- Carries welding current from a gun's transformer to its fixed electrode arm.
- Both contact faces are 40 wide and lie in one plane. Datum: the transformer's first M8 thread.
- Transformer: threads at 0 and 20; its face ends at 32.
- Arm: aluminium 7075-T6; its edge is at 111, rounded to 5, so its flat face begins at 116; threads at 131 and 161.
- Current: 10 kA pulses, on for 7% of the time; no water at this part.
- Neither neighbour moves in use.
- Open to spatter on the outside. Required: 400 a year.

Since the two faces are level and nothing moves, a straight solid bar is enough; a braid would add joints and resistance. I take flat copper of 40 × 12 mm, sawn to 187 mm and drilled.

The heating current is 10 kA × √0.07 = 2.65 kA. Between the inner screws, 111 mm apart, the bar has 1.75 × 10⁻⁸ × 0.111 / 480 × 10⁻⁶ = 4 µΩ, so it makes about 28 W. That has to leave through the air and both joints; the temperature is to be tested.

The full 40 mm width lies on both faces. Four 9 mm holes take M8 screws and allow for small errors between transformer and arm. The arm is aluminium: against bare copper it corrodes in damp air, and the joint's resistance and heat grow. So the bar's contact faces are tinned, and masked when the rest is painted against spatter. The arm's face is brushed bare and coated with contact grease just before the bar is screwed on.

CAD program (FreeCAD, mm):

```python
"""Bus bar. The brief's datum, the transformer's first thread, is at x = 594, y = 0; the contact faces are on top, at z = -122."""

import FreeCAD as App
import Part
from FreeCAD import Vector

CLEAR = {3: 3.4, 4: 4.5, 5: 5.5, 6: 6.6, 8: 9, 10: 11, 12: 13.5, 16: 17.5, 20: 22}

ARM_HALF, ARM_BACK = 20, -122
BUS_SPOTS = [(x, 0) for x in (594, 614, 725, 755)]

low, high = ARM_BACK - 12, ARM_BACK
part = Part.makeBox(770 - 583, 2 * ARM_HALF, high - low, Vector(583, -ARM_HALF, low))
holes = [Part.makeCylinder(CLEAR[8] / 2, high - low + 2, Vector(x, y, low - 1)) for x, y in BUS_SPOTS]

result = part.cut(holes)
Part.show(result)
```
